- Holds one 30 kg battery down in a rocking buoy. Datum: middle of the battery's top.
- Two M6 studs rise at x = ±175 mm, beyond the battery's ends. Nuts on them pull the part down.
- It presses through two rubber pads, 40 × 30 × 10 mm, centred at x = ±140.
- Total force on the battery: 1.9 kN, kept up for years.
- A spacer tube, 16 mm across, stands near each stud, 25.5 mm to one side of it.
- Live terminals, up to 22 mm square with their fuse, stand at x = ±125, y = 50.
- Damp air, some battery gas.
- 100 a year.

This is a beam pushed up by two pads and pulled down at its ends. Each stud takes 950 N, 35 mm outside the centre of its pad, so the whole middle carries 33 N m.

A flat bar of 6061-T6, 30 × 10 mm, sees 66 MPa from that. At 6 mm thick it would see 185 MPa and bow nearly five times as far.

The width matches the pads. It also leaves 2.5 mm to the spacer tubes and 24 mm to the terminals while the bar is on its studs. Off them nothing guides it: 380 mm of metal can fall across two poles 250 mm apart and short the battery ahead of its fuse, with gas about. Anodising is too thin to trust as insulation, so both terminals, and the two of the battery beside it on the tray, must be covered with insulating caps before the bar goes on or comes off.

It is sawn to 380 mm, which leaves 15 mm beyond each stud, and drilled with two 6.6 mm holes. There are no bends and no stops: it floats on its pads, so the nuts can draw it down whatever the height of the case. Anodising keeps off the damp.

The part in build123d (millimetres):

```python
"""Clamp bar. Its underside lies on z = 0, which is 8.5 mm above the battery's top once the pads are squeezed."""

from build123d import *

RACK_X = 175
CLAMP_BAR = (380, 30, 10)
CLEAR = {3: 3.4, 4: 4.5, 5: 5.5, 6: 6.6, 8: 9, 10: 11}  # ISO 273 medium
UP = (Align.CENTER, Align.CENTER, Align.MIN)


def circle_of(radius, count, start=0):
    return [Rot(0, 0, start + 360 * k / count) * Pos(radius, 0, 0) for k in range(count)]


def through(places, d):
    with Locations(*places):
        Hole(d / 2)


with BuildPart() as bar:
    Box(*CLAMP_BAR, align=UP)
    through(circle_of(RACK_X, 2), CLEAR[6])

result = bar.part
```
